- Carries the rubber washer of a screw-down tap and lets it stop turning when it touches the seat.
- All heights are from the seat, a flat brass face from 12.6 to 18.5 mm diameter, inside an 18.5 mm bore.
- Spindle above: its end face, 6.6 to 9.1 mm in diameter, comes down to 6.1 mm in normal closing and rises 4.8 mm. It has a 6 mm hole, 12 mm deep. Without flow the jumper may stay on the seat while the spindle rises, and must not fall out of the hole.
- Washer: 16 mm across, 4 mm thick, squeezed 0.4 mm in normal closing and never by more than a quarter.
- Washer's screw: M3, thread 5.5 mm long, under a 4 mm shoulder.
- Thrust up to 1.7 kN.
- In water to 45 °C. Yearly need: 100,000.

Everything is round about one axis, so the jumper is turned from CW617N bar: cup and tapped hole first, then the stem.

The cup is 16 mm inside and 3 mm deep, which leaves the washer 1 mm proud. Its rim therefore meets the seat at exactly a quarter's squeeze, and brass takes the rest of a hard hand. If the rim took all 1.7 kN on its 31 mm², it would bear 54 MPa. Outside it is 17.6 mm, 0.45 mm clear of the bore all round.

The plate is 2.5 mm thick, which fills the height between washer and spindle. The stem is 5.8 mm across and 11 mm long. It never bottoms in its hole, and about 6 mm stays in when the spindle rises alone.

The M3 hole is threaded to 7.5 mm deep, running up into the stem, so the screw tightens on its shoulder and not on its tip.

CAD program (FreeCAD, mm):

```python
"""Jumper, stem up. The origin is the top of its plate, 6.1 mm above the seat in normal closing."""

import FreeCAD as App
import Part
from FreeCAD import Vector

LEAD = 0.3  # chamfer on ends and mouths
SEAT_WASHER = (16, 4, 4)
PLATE_T, CUP_D, CUP_H, CUP_LEAD = 2.5, 17.6, 3, 0.2  # the cup's rim meets the seat before the washer is crushed
STEM_D, STEM_L = 5.8, 11
TAPPED_L, TAPPED_TIP, TAPPED_MOUTH_D, TAPPED_MOUTH = 7.5, 9.5, 3.1, 1  # for the washer screw
KEEPER_D = 3
KEEPER_PITCH = 0.5


def turned(*outline):
    """A solid of revolution about z, from its outline as (diameter, z)."""
    points = [Vector(d / 2, 0, z) for d, z in outline]
    face = Part.Face(Part.makePolygon(points + [points[0]]))
    return face.revolve(Vector(0, 0, 0), Vector(0, 0, 1), 360)


floor, rim, core = -PLATE_T, -PLATE_T - CUP_H, KEEPER_D - KEEPER_PITCH

# cup, plate and stem
jumper = turned(
    (0, floor), (SEAT_WASHER[0], floor), (SEAT_WASHER[0], rim), (CUP_D - 2 * CUP_LEAD, rim), (CUP_D, rim + CUP_LEAD),
    (CUP_D, -LEAD), (CUP_D - 2 * LEAD, 0), (STEM_D, 0), (STEM_D, STEM_L - LEAD), (STEM_D - 2 * LEAD, STEM_L), (0, STEM_L),
)
# tapped hole
tapped_hole = turned(
    (0, 0), (TAPPED_MOUTH_D, 0), (TAPPED_MOUTH_D, TAPPED_MOUTH), (KEEPER_D, TAPPED_MOUTH), (KEEPER_D, TAPPED_L),
    (core, TAPPED_L), (core, TAPPED_TIP - 0.3 * core), (0, TAPPED_TIP),
)
jumper = jumper.cut(tapped_hole.translated(Vector(0, 0, floor)))

result = jumper
Part.show(result)
```
